Carpet must stay off a robot vacuum's roller, yet the user has to reach the roller without tools.

Datum: the floor under the roller's middle; x left, y back, z up, in mm.

- Roller 37 across, axis z 18.5; mouth 170 x 30, centred.
- Frame plate: underside z 15, 2 thick. Slots (x by y): 8.8 x 3.2 at (-52, -25.5) and (37, -25.5); 3.4 x 4.8 at (±44, 31.2); 2.2 x 6.3 at (±63.8, 31.2).
- A bearing cap, 12 wide at x -87, must rest on this part at z 12.5.
- Drive case: x 87 to 102, down to z 8.6; its underside rises to z 13.6 at y -27, where it runs on forward. A boss on it, 10 across on the roller's axis, reaches x 103.9.
- Wires, 1 thick, cross at x ±26.5, with legs at y ±18.
- Scraper strip, 1 thick, at y 20; bristle pads 8 x 5.5 at x ±27.5 and ±74, y 24.5.
- Belly opening: x -101 to 107, y -29 to 40.
- Floor drag 40 N; 300,000 yearly.

Tool-free opening suggests a cover that hooks in at the front and swings shut at the rear. Moulded in ABS, the tongues, latches and tabs are all part of it.

Two barbed tongues enter the front slots. At the rear, two see-saw latches hang on thin webs; pinched toward each other, they swing their barbs off the frame. A barb juts out 0.8 mm and stands 5.9 mm above its web, so 9.5° of swing frees it: 5.9 × sin 9.5° = 0.97 mm. Two stiff tabs beside them, 1.4 x 6 mm, stand in the last slots and take the floor's drag, which the latches could not.

The sole lies 4.5 mm above the floor round the mouth and 6.5 mm at the ends. Ramps in front and behind lift it over carpet edges, with five runners on the front one. Walls are 1.8 mm thick. A short wall carries the bearing cap, and bosses take the wires' legs.

The model, in CadQuery:

```python
"""Roller guard. The origin is the robot's, on the floor: the roller's middle lies at x -3, y -2."""

import math
import cadquery as cq

DRAFT = 0.6
SLOPE = math.tan(math.radians(DRAFT))
SHUT_OFF = 3.5  # the lean of an opening's edges where the mould's halves slide shut on each other
THIN_ROOT = 0.8
CASE_DEPTH = 15.2
ROLLER_Y = -2
ROLLER_Z = 18.5
MOUTH_X, MOUTH_Y = (-88, 82), (-17, 13)
MIDDLE_X = sum(MOUTH_X) / 2
WIRE_X, WIRE_D = (MIDDLE_X - 26.5, MIDDLE_X + 26.5), 1
WIRE_SPAN = 36
WIRE_LEG = 4.2
WIRE_BEND = 1.5
GUARD_X, GUARD_Y, GUARD_Z, GUARD_END_Z = 103, (-29, 36), 4.5, 6.5
GUARD_GROOVE_X, GUARD_BEVEL = 93.5, 1.4
LATCH_POCKET = (39, 63)
LATCH_TAB = (46, 48)
LATCH_Y = 29.2
SCRAPER_Y = 18
GUARD_HOOK_X, HOOK_W = (-55, 34), 8
GUARD_TAB = (1.4, 6)
GUARD_TAB_LEAD = 0.8
LATCH_WEB = (10.7, 11.6)
LATCH_HOOK_W = 4
LATCH_BARB = 0.8
FRAME_LOW = 15
FRAME_TOP = 17
DRIVE_X = 84


def polar(radius, angle, centre=(0, 0)):
    return (centre[0] + radius * math.cos(math.radians(angle)), centre[1] + radius * math.sin(math.radians(angle)))


def rect(x0, x1, y0, y1, radius=0, corners=None):
    sketch = cq.Sketch().push([((x0 + x1) / 2, (y0 + y1) / 2)]).rect(x1 - x0, y1 - y0).reset()
    return sketch.vertices(corners).fillet(radius).reset() if radius else sketch


def mirrored(shape):
    """A shape with its mirror image across the centre line of the mouth."""
    return shape.mirror("YZ", (MIDDLE_X, 0, 0), union=True)


def drafted(sketch, start, end, draft=DRAFT):
    """A sketch drawn at the height start and extruded to the height end, growing slimmer by the draft."""
    return cq.Workplane("XY", origin=(0, 0, start)).placeSketch(sketch).extrude(end - start, taper=draft)


def along_x(points, x0, x1):
    """A section drawn in (y, z), extruded across the robot."""
    return cq.Workplane("YZ", origin=(x0, 0, 0)).polyline(points).close().extrude(x1 - x0)


def hook(x, thick=1.5, barb=0.7):
    """A snap arm on the front wall; its barb points forward and catches on the frame."""
    root, catch = FRAME_LOW, FRAME_TOP + 0.05
    tip, lean = catch + 2.4, SLOPE * (catch - root)
    section = [(-thick - 2 * lean, root), (-lean, root), (0, catch), (barb, catch), (barb - 0.02, catch + 0.5), (-0.3, tip), (-thick + 0.05, tip)]
    arm = along_x([(GUARD_Y[0] - u, z) for u, z in section], x - HOOK_W, x + HOOK_W)
    return arm.intersect(drafted(rect(x - HOOK_W / 2, x + HOOK_W / 2, GUARD_Y[0] - 5, GUARD_Y[0] + 5), root, tip))


LATCH_X = (LATCH_POCKET[0] + LATCH_TAB[0]) / 2  # a latch rocks about the middle of its webs, and its barb stands over that point


def guard_tabs(start, end, draft):
    """They stand on the outer walls of the latch pockets."""
    (thick, length), wall = GUARD_TAB, MIDDLE_X + LATCH_POCKET[1] + 0.1
    return mirrored(drafted(rect(wall, wall + thick, LATCH_Y - length / 2, LATCH_Y + length / 2), start, end, draft))


def guard_body(less):
    """Its outside (less 0) or, less its wall, its room: ramps in front and behind, and a sole that lies lower between the ends."""
    (y0, y1), top = GUARD_Y, FRAME_LOW + less

    def sole(z):
        return ((MOUTH_Y[0] - 1 + 0.3 * less - (z - GUARD_Z) * 1.8, z + less), (25.5 - 0.2 * less + (z - GUARD_Z) * 2.3, z + less))

    front, rear = sole(GUARD_END_Z)
    ramps = [(y0 + less, top), (y0 + 0.2 + less, 10.5 + 0.6 * less), front, rear, (y1 - 0.2 - less, 9 + 0.7 * less), (y1 - less, top)]
    ends = along_x(ramps, -110, 110).intersect(drafted(rect(less - GUARD_X, GUARD_X - less, -50, 50), top, 0))
    if less:
        ends = (
            ends.edges()
            .filter(lambda e: e.Center().z < FRAME_LOW and (e.Length() < GUARD_X or e.Center().z > front[1] + 0.1))
            .fillet(THIN_ROOT)
        )
    middle = along_x([front, *sole(GUARD_Z), rear], -110, 110).intersect(
        drafted(rect(MOUTH_X[0] - 2.5 + less, MOUTH_X[1] + 2.5 - less, -50, 50), top, 0)
    )
    return ends.union(middle)


def latch_pockets(wall, start, end):
    x0, x1 = MIDDLE_X + LATCH_POCKET[0] - wall, MIDDLE_X + LATCH_POCKET[1] + wall
    return mirrored(drafted(rect(x0, x1, LATCH_Y - 5 - wall, LATCH_Y + 5 + wall, THIN_ROOT + wall, "<Y"), start, end))


def latch_walls():
    """The walls round the latch pockets, each with a fillet round its root."""
    level = GUARD_Z + 1.8
    floor = drafted(rect(-150, 150, -100, 100), level, level - 1, 0)
    return (
        latch_pockets(1.7, level, FRAME_LOW + 3)
        .union(floor)
        .edges()
        .filter(lambda e: abs(e.Center().z - level) < 0.01 and e.Length() < 100)
        .fillet(THIN_ROOT)
        .cut(floor)
    )


def finger_notches():
    """The pockets are open to the rear."""
    x0, x1 = MIDDLE_X + LATCH_POCKET[0] - 0.1, MIDDLE_X + LATCH_POCKET[1] + 0.1
    return mirrored(drafted(rect(x0, x1, LATCH_Y + 4, LATCH_Y + 9), GUARD_Z, LATCH_WEB[1] + 1))


def guard_latch():
    """A see-saw on two webs: pinched inward by its tab, it swings its barb outward off the frame."""
    (inner, outer), (low, top), catch = LATCH_TAB, LATCH_WEB, FRAME_TOP + 0.05
    section = [(inner + 0.1, top - 0.8), (outer - 0.1, top), (LATCH_X + 1.6, FRAME_LOW - 0.3), (LATCH_X + 1.4, catch + 2.4), (LATCH_X + 0.4, catch + 2.4),
               (LATCH_X - LATCH_BARB, catch + 0.4), (LATCH_X - LATCH_BARB, catch), (LATCH_X, catch), (LATCH_X + 0.05, FRAME_LOW - 0.8)]
    tab = drafted(rect(inner, outer, -4.5, 4.5), top, GUARD_Z + 0.7)
    gap = (LATCH_HOOK_W + 0.9) / 2
    webs = drafted(rect(LATCH_POCKET[0] - 0.5, inner + 0.5, -4.4, 4.4), low, top, 0).cut(drafted(rect(-100, 100, -gap, gap), low - 1, top + 1, 0))
    arm = (
        cq.Workplane("XZ", origin=(0, 3, 0))
        .polyline(section)
        .close()
        .extrude(6)
        .intersect(drafted(rect(-100, 100, -LATCH_HOOK_W / 2, LATCH_HOOK_W / 2), top - 0.8, catch + 3))
    )
    return tab.union(webs).union(arm).translate((MIDDLE_X, LATCH_Y, 0))


def drive_notch():
    """It is widest at the top."""
    low = FRAME_LOW - 2.6
    grow = (FRAME_LOW - low) * math.tan(math.radians(SHUT_OFF))
    mouth = rect(DRIVE_X - 0.5 - grow, DRIVE_X + CASE_DEPTH + 0.6 + grow, GUARD_Y[0] - 1 - grow, GUARD_Y[0] + 4 + grow)
    return drafted(mouth, FRAME_LOW, low, SHUT_OFF)


room = (
    guard_body(1.8)
    .cut(latch_walls())
    .cut(drafted(rect(MOUTH_X[0] - 2.3, MOUTH_X[0] - 0.3, ROLLER_Y - 5.8, ROLLER_Y + 5.8), 0, FRAME_LOW + 3))
)
guard = guard_body(0).cut(room)
guard = guard.cut(drafted(rect(MOUTH_X[0] - 4, MOUTH_X[0], ROLLER_Y - 7, ROLLER_Y + 7), FRAME_LOW, ROLLER_Z - 6, 0))  # the end cap stands here
guard = guard.cut(drafted(rect(GUARD_GROOVE_X - 0.6, GUARD_GROOVE_X + 0.6, -40, 40), GUARD_Z, GUARD_END_Z + 0.5, 0))
bevel = (
    cq.Workplane("XZ", origin=(0, 50, 0))
    .polyline([(GUARD_X - GUARD_BEVEL - 1, GUARD_END_Z - 1), (GUARD_X + 1, GUARD_END_Z - 1), (GUARD_X + 1, GUARD_END_Z + GUARD_BEVEL + 1)])
    .close()
    .extrude(100)
)
guard = guard.cut(bevel).cut(bevel.mirror("YZ"))
guard = guard.cut(drive_notch())
guard = guard.cut(drafted(rect(*MOUTH_X, *MOUTH_Y, 1), GUARD_Z - 1, FRAME_LOW))
for mouth in (GUARD_Z - 1, FRAME_LOW):
    guard = guard.cut(latch_pockets(0.1, mouth, LATCH_WEB[0]))
guard = guard.cut(finger_notches())
guard = guard.union(mirrored(guard_latch()))
for x in GUARD_HOOK_X:
    guard = guard.union(hook(x))
guard = guard.union(guard_tabs(FRAME_LOW, FRAME_TOP - GUARD_TAB_LEAD, 0))
guard = guard.union(guard_tabs(FRAME_TOP - GUARD_TAB_LEAD, FRAME_TOP, 25))
for k in range(1, 6):  # runners on the front ramp
    x = MOUTH_X[0] + k * (MOUTH_X[1] - MOUTH_X[0]) / 6
    runner = [(GUARD_Y[0] + 0.3, 10.8), (GUARD_Y[0] + 1, 9), (MOUTH_Y[0] - 3, GUARD_Z), (MOUTH_Y[0] - 1, GUARD_Z + 0.3)]
    guard = guard.union(along_x(runner, x - 0.6, x + 0.6))

wire_top, leg_top, half = GUARD_Z + WIRE_D, GUARD_Z + WIRE_D / 2 + WIRE_LEG, WIRE_SPAN / 2
wire_legs = [(x, ROLLER_Y + side * half) for x in WIRE_X for side in (1, -1)]
guard = guard.union(
    cq.Workplane("XY", origin=(0, 0, GUARD_Z + 1.5)).pushPoints(wire_legs).circle(3.2 / 2).extrude(leg_top - GUARD_Z - 1.5, taper=DRAFT)
)
bend = WIRE_BEND - WIRE_D / 2
outside, inside = half + WIRE_D / 2, half - WIRE_D / 2
for x in WIRE_X:
    groove = (
        cq.Workplane("YZ", origin=(x - WIRE_D / 2 - 0.05, ROLLER_Y, 0))
        .moveTo(-outside, 0)
        .lineTo(outside, 0)
        .lineTo(outside, wire_top + bend)
        .lineTo(inside, wire_top + bend)
        .threePointArc(polar(bend, -45, (inside - bend, wire_top + bend)), (inside - bend, wire_top))
        .lineTo(bend - inside, wire_top)
        .threePointArc(polar(bend, -135, (bend - inside, wire_top + bend)), (-inside, wire_top + bend))
        .lineTo(-outside, wire_top + bend)
        .close()
        .extrude(WIRE_D + 0.1)
    )
    guard = guard.cut(groove)
guard = guard.cut(
    cq.Workplane("XY", origin=(0, 0, wire_top)).pushPoints(wire_legs).circle((WIRE_D + 0.1) / 2).extrude(leg_top - wire_top)
)
guard = guard.cut(drafted(rect(*MOUTH_X, SCRAPER_Y - 0.5, SCRAPER_Y + 0.5), GUARD_Z - 1, GUARD_Z + 0.8, 0))

result = guard
```
